Under each rear corner of a painting robot's deck hangs a 0.3 kg safety scanner that looks outward along the flank, and this part carries it. From a point on the upright centre line of the scanner's flat back, 30 mm above its lower edge, with x outward and z up, the back spans 62 mm in width and z −30 to 46, has M4 threads at y ±20, z −18, and lets a 6 mm lead out at z 20; the deck's underside is at z 47, with M5 threads at x −53 and −23, both at y −20 on the left of the machine and y +20 on the right. Nothing may stand ahead of x 0 or below z −40, shocks reach 5 g amid dust and paint mist, and twenty are needed a year.

One flat back and one flat ceiling ask for an angle: 3 mm mild steel, laser-cut, bent once and powder-coated. It is 62 mm wide, like the scanner, with a 77 mm upright leg and a 66 mm top leg.

The deck's threads lie on opposite sides of the centre for left and right. I cut all four M5 clearance holes in every bracket and use two, so one part serves both flanks and no mirrored version has to be kept.

A 5 g shock on 0.3 kg is 15 N. It acts about 58 mm from the nearer row of screws, which makes 870 N mm. Across that row 51 mm of sheet is left beside the holes, and the stress is about 11 MPa, or 23 if only the half with the screws works. The thickness therefore serves to keep the scanner's aim, not strength.

The lead passes through a 14 mm hole behind its outlet. The scanner's two screws are driven from behind, so nothing stands in its view.

The part in FreeCAD (millimetres):

```python
"""Flank bracket."""

import math
import FreeCAD as App
import Part
from FreeCAD import Vector

X, Y, Z = Vector(1, 0, 0), Vector(0, 1, 0), Vector(0, 0, 1)
CLEAR = {2.5: 2.9, 3: 3.4, 4: 4.5, 5: 5.5, 6: 6.6, 8: 9, 10: 11, 12: 13.5}
BRACKET = 3
PLATE = 10


def grid(us, vs):
    return [(u, v) for u in us for v in vs]


def on_x(x, spots):
    return [(x, y, z) for y, z in spots]


def on_z(z, spots):
    return [(x, y, z) for x, y in spots]


DECK_Z = 500
SCANNER_SCREWS = grid((-20, 20), (-18,))
SCANNER_LEAD_Z = 20
FLANK_Z = 443
FLANK_BRACKET_L = 66
FLANK_BRACKET_SCREWS = grid((-53, -23), (-20, 20))


def holes(d, points, way, depth):
    return [Part.makeCylinder(d / 2, depth, Vector(*p), way) for p in points]


FLANK_TOP = DECK_Z - PLATE - FLANK_Z

# Section of the bent sheet, with an inside bend radius equal to its thickness
near_r, far_r = 2 * BRACKET, BRACKET
centre = Vector(-near_r, -31, FLANK_TOP - near_r)
diagonal = (X + Z) * math.sqrt(0.5)

near_start = Vector(0, -31, -30)
near_end = Vector(-FLANK_BRACKET_L, -31, FLANK_TOP)
far_start = near_start - X * BRACKET
far_end = near_end - Z * BRACKET

section = Part.Wire([
    Part.makeLine(near_start, centre + X * near_r),
    Part.Arc(centre + X * near_r, centre + diagonal * near_r, centre + Z * near_r).toShape(),
    Part.makeLine(centre + Z * near_r, near_end),
    Part.makeLine(near_end, far_end),
    Part.makeLine(far_end, centre + Z * far_r),
    Part.Arc(centre + Z * far_r, centre + diagonal * far_r, centre + X * far_r).toShape(),
    Part.makeLine(centre + X * far_r, far_start),
    Part.makeLine(far_start, near_start),
])
bracket = Part.Face(section).extrude(Y * 62)

bracket = bracket.cut(
    holes(CLEAR[4], on_x(0, SCANNER_SCREWS), X * -1, BRACKET)
    + holes(14, [(0, 0, SCANNER_LEAD_Z)], X * -1, BRACKET)
    + holes(CLEAR[5], on_z(FLANK_TOP, FLANK_BRACKET_SCREWS), Z * -1, BRACKET)
)

result = bracket
Part.show(result)
```
